- A stop on a shelf that keeps a bought screw presenter in place. One stands at its front, one at its left end.
- 400 pieces a year (two per machine).
- Datum: the shelf's top, z = 0, and the presenter's vertical face, y = 0.
- The presenter's case starts at z = 11; below that its plinth is set back by 8 mm.
- The shelf is 8 mm thick, ends 15 mm from the presenter's face and is fixed from below with countersunk M4 x 16 screws.
- The presenter must lift straight out, so nothing may reach over it.
- Worst load: a hand leaning on the presenter, 100 N against the stop at up to 30 mm above the shelf.

The fence must reach past the set-back plinth to the case itself. A height of 30 mm gives 19 mm of contact. The thickness of 15 mm uses the shelf up to its edge, and the length of 65 mm leaves room for two screws well apart.

Tipping sets the screws. 100 N at 30 mm turns the block about its outer edge, 7.5 mm from the screws: 100 x 30 / 7.5 = 400 N, or 200 N each for two M4. They stand 45 mm apart, 10 mm from the ends.

So a plain piece of 6061-T6 flat bar will do, sawn to length, then drilled and tapped in a jig. The 3.3 mm core holes go right through, which lets chips out; the threads are cut 9.4 mm deep from below. Black anodising finishes it.

CAD program (FreeCAD, mm):

```python
"""Long fence. The origin is in the middle of its underside, on the shelf's top; the presenter's face lies at y = 7.5."""

import FreeCAD as App
import Part
from FreeCAD import Vector

PITCH = {3: 0.5, 4: 0.7, 5: 0.8, 6: 1.0, 8: 1.25}  # ISO 261 coarse
PLATE = 8
CLAMP_T = 15
CLAMP_H = 30
LONG_CLAMP = 65
CLAMP_INSET = 10


def span(size, middle=0):
    return middle - size / 2, middle + size / 2


def tapped_hole(d, depth, point):
    """Thread for a screw: blind, two pitches past the tip."""
    return Part.makeCylinder(d / 2, depth + 2 * PITCH[d], point)


length = LONG_CLAMP
height = CLAMP_H
thickness = CLAMP_T

clamp = Part.makeBox(length, thickness, height, Vector(-length / 2, -thickness / 2, 0))
for x in span(length - 2 * CLAMP_INSET):
    clamp = clamp.cut(Part.makeCylinder((4 - PITCH[4]) / 2, height, Vector(x, 0, 0)))
    clamp = clamp.cut(tapped_hole(4, 16 - PLATE, Vector(x, 0, 0)))

result = clamp
Part.show(result)
```
